- Fixed to the lower end of a sliding rod inside a strut, it stops the rod at both ends of a 30 mm stroke and takes the push of a lifting spring.
- Datum: the lower stop, a face 9.4 mm across with a 4.2 mm hole, on the strut's axis. The upper stop is a ring of 8.4 mm bore, 46 mm above.
- Aluminium tube around it: 12 mm bore.
- Rod: 8 mm, with an M4 thread 9.5 mm deep in its end, which stands 14.5 mm above the datum when the strut is shut.
- Spring: 9.7 mm inside, 11 mm outside. It stands on a ledge 2 mm below the datum and should be 15 mm long with the strut shut.
- An M4 × 12 cap screw is tightened from below with a 3 mm key. Its head must not touch the stop.
- Load at a stop: up to 24 N. Dry, moved by hand.
- 200 pieces a year.

With stops 46 mm apart and a 30 mm stroke, the piston is 16 mm long. I turn it from brass C360 bar, which slides on the aluminium tube without seizing, and tumble it to take off burrs.

The top 3 mm is a flange of 11.6 mm, loose in the tube because the rod is guided elsewhere. The spring presses under it, 13 mm above the datum, which gives the 15 mm asked. Below it a 9.4 mm stem fills the spring when the strut is shut. At full stroke the spring is 45 mm long and the stem reaches only 13 mm into it; there the tube's bore, 0.5 mm clear all round, keeps the spring from bowing. The stem's end meets the lower stop, so the spring is never the stop.

The rod sits in an 8.1 mm socket, 1.5 mm deep. A 5 mm web with a 4.5 mm hole is clamped between rod and screw, and leaves 7 mm of screw in the rod. From below, a 7.4 mm recess 9.5 mm deep hides the 4 mm head. The remaining 1 mm wall carries 24 N on about 18 mm², or 1.3 MPa.

The part in FreeCAD (millimetres):

```python
"""Guide piston. Guides the strut spring, and stops the rod at both ends of the stroke."""

import FreeCAD as App
import Part
from FreeCAD import Vector

STROKE = 30  # of each strut
M4_CLEAR = 4.5
EDGE = 0.3
TUBE_START, TUBE_END = 28, 92
SPIGOT_L = 8
SPRING_SEAT = TUBE_START + SPIGOT_L
STEM_D, PILOT_L = 9.4, 2  # the piston's stem, and the pilot whose end is the lower stop, stand inside the strut spring
PISTON_D, PISTON_FLANGE, PISTON_WEB, PISTON_RECESS_D = 11.6, 3, 5, 7.4
PISTON_SOCKET_D, PISTON_SOCKET = 8.1, 1.5
PISTON_START = SPRING_SEAT + PILOT_L
PISTON_L = TUBE_END - SPIGOT_L - PISTON_START - STROKE


def turned(*points):
    """A solid of revolution about z through (radius, z) points."""
    profile = Part.makePolygon([Vector(x, 0, z) for x, z in points + points[:1]])
    return Part.Face(profile).revolve(Vector(0, 0, 0), Vector(0, 0, 1), 360)


r, stem, recess, socket, hole = PISTON_D / 2, STEM_D / 2, PISTON_RECESS_D / 2, PISTON_SOCKET_D / 2, M4_CLEAR / 2
flange, seat = PISTON_L - PISTON_FLANGE, PISTON_L - PISTON_SOCKET
piston = turned((recess, 0), (stem - EDGE, 0), (stem, EDGE), (stem, flange), (r, flange), (r, PISTON_L), (socket + EDGE, PISTON_L),
                (socket, PISTON_L - EDGE), (socket, seat), (hole, seat), (hole, seat - PISTON_WEB), (recess, seat - PISTON_WEB))

result = piston
Part.show(result)
```
